The tip of a robot thumb hinges on two ears, one inside each half of the thumb's housing, 1,000 a year in all; together they hold up to 40 N sideways on a pad, 12 mm beyond the hinge and at z = 15.6. With the hinge as origin, x toward the thumb's root and z toward its pad, each ear carries a pressed-in bush of 3.03 mm outside and 1.5 mm length at the origin and is held by M1.6 screws of class 12.9 at (12.5, 5.9) and (8, 5.6) against a flat seat, below a housing wall whose inner face is z = 10.3. A motor ends beside it, with a circuit board as far as x = 14.9 and a turning magnet of 7.6 mm diameter about z = 0.6 from x = 13.9 to 11.9, and the two bushes must line up without a jig.

Two bushes on separate halves line up only if both ears find their place from the same surface. Each ear has a straight edge, 5.4 mm long, that is pushed against the housing's wall at z = 10.3 while the screws are tightened to 0.29 N m. The edge sets height and angle. The screw holes are 1.8 mm, so along the thumb each ear is pushed toward the root until it meets its screws.

The ear is flat and small and carries load mostly in its own plane, which suits laser-cut stainless sheet. The 40 N sideways also bend it: if one ear took them all, 40 N at 8.2 mm from the seat's edge, on a section 7.3 mm wide and 1.5 mm thick, would make about 120 MPa, and half-hard 304 sheet yields at 760 MPa. The bush's hole is cut small and reamed to 3 mm H7, as a laser does not hold a press fit. At 1.5 mm it is as thick as the bush is long. The eye has a radius of 3.1 mm and leaves 1.6 mm of steel round the bush.

The plate ends at x = 14.5, which is 0.4 mm short of the circuit board. Beside the magnet it is cut away below z = 3.6. From there it narrows past the second screw into the eye.

Clamping friction has to hold the 40 N sideways. That is slightly more than the estimated 38 N of the seat alone, so it also relies on friction under the screw heads, and is to be tested.

The part in build123d (millimetres):

```python
"""Thumb ear. Its straight edge lies against the housing's front wall, which lines up the two ears.

The hinge, the brief's origin, lies at (-72, -15.6) here; x runs toward the thumb's root, and y is the brief's z.
"""

import math
from build123d import *

BUSH_D = 3
CLEAR = {1.6: 1.8, 2: 2.2, 2.5: 2.7, 3: 3.2}  # ISO 273 fine, but medium for M1.6
PLATE_T = 1.5
THUMB_JOINT = (-72, -15.6)
THUMB_FRONT = -4.1
THUMB_WALL = 1.2
EAR_HOLES = [(-59.5, -9.7), (-64, -10)]  # the first screw's head clears the encoder's magnet
EAR_R = 3.1
CUT = Mode.SUBTRACT


def discs(points, d, mode=Mode.ADD):
    """Circles of diameter d, in the open sketch."""
    with Locations(*points):
        return Circle(d / 2, mode=mode)


def outline(*corners):
    """A face from corners (x, y) or (x, y, radius), facing +z."""
    points = [Vector(*c[:2]) for c in corners]
    turns = []
    for k, c in enumerate(corners):
        p, r = points[k], c[2] if len(c) > 2 else 0
        a, b = (points[k - 1] - p).normalized(), (points[(k + 1) % len(points)] - p).normalized()
        half = math.radians(a.get_angle(b)) / 2
        turns.append([p + a * (r / math.tan(half)), p + (a + b).normalized() * (r / math.sin(half) - r), p + b * (r / math.tan(half))] if r else [p])
    return closed(turns)


def belt(*circles):
    """The face inside a belt round circles ((x, y), radius), listed anticlockwise; radius 0 is a corner."""
    normals = []
    for (p, r), (q, s) in zip(circles, circles[1:] + circles[:1]):
        normals.append(math.atan2(q[1] - p[1], q[0] - p[0]) - math.acos((r - s) / math.dist(p, q)))
    turns = []
    for k, (p, r) in enumerate(circles):
        start, wrap = normals[k - 1], (normals[k] - normals[k - 1]) % math.tau
        turns.append([Vector(p[0] + r * math.cos(start + wrap * f), p[1] + r * math.sin(start + wrap * f)) for f in ((0, 0.5, 1) if r else (0,))])
    return closed(turns)


def closed(turns):
    """Joins corners and three-point arcs by straight lines."""
    edges = []
    for before, turn in zip(turns[-1:] + turns, turns):
        edges.append(Edge.make_line(before[-1], turn[0]))
        if len(turn) == 3:
            edges.append(Edge.make_three_point_arc(*turn))
    face = Face(Wire(edges))
    return face if face.normal_at().Z > 0 else -face


wall = THUMB_FRONT - THUMB_WALL
with BuildPart() as ear:
    with BuildSketch():
        add(belt((THUMB_JOINT, EAR_R), ((-62.8, -17.5), 2), ((-62.8, -14.5), 2)))
        add(outline((-57.5, wall, 0.5), (-63.7, wall, 0.5), (-66.7, -11, 2), (-66.7, -15), (-60.8, -15), (-60.8, -12), (-57.5, -12, 1)))  # cut away beside the encoder's magnet
        discs([THUMB_JOINT], BUSH_D, CUT)
        discs(EAR_HOLES, CLEAR[1.6], CUT)
    extrude(amount=PLATE_T)

result = ear.part
```
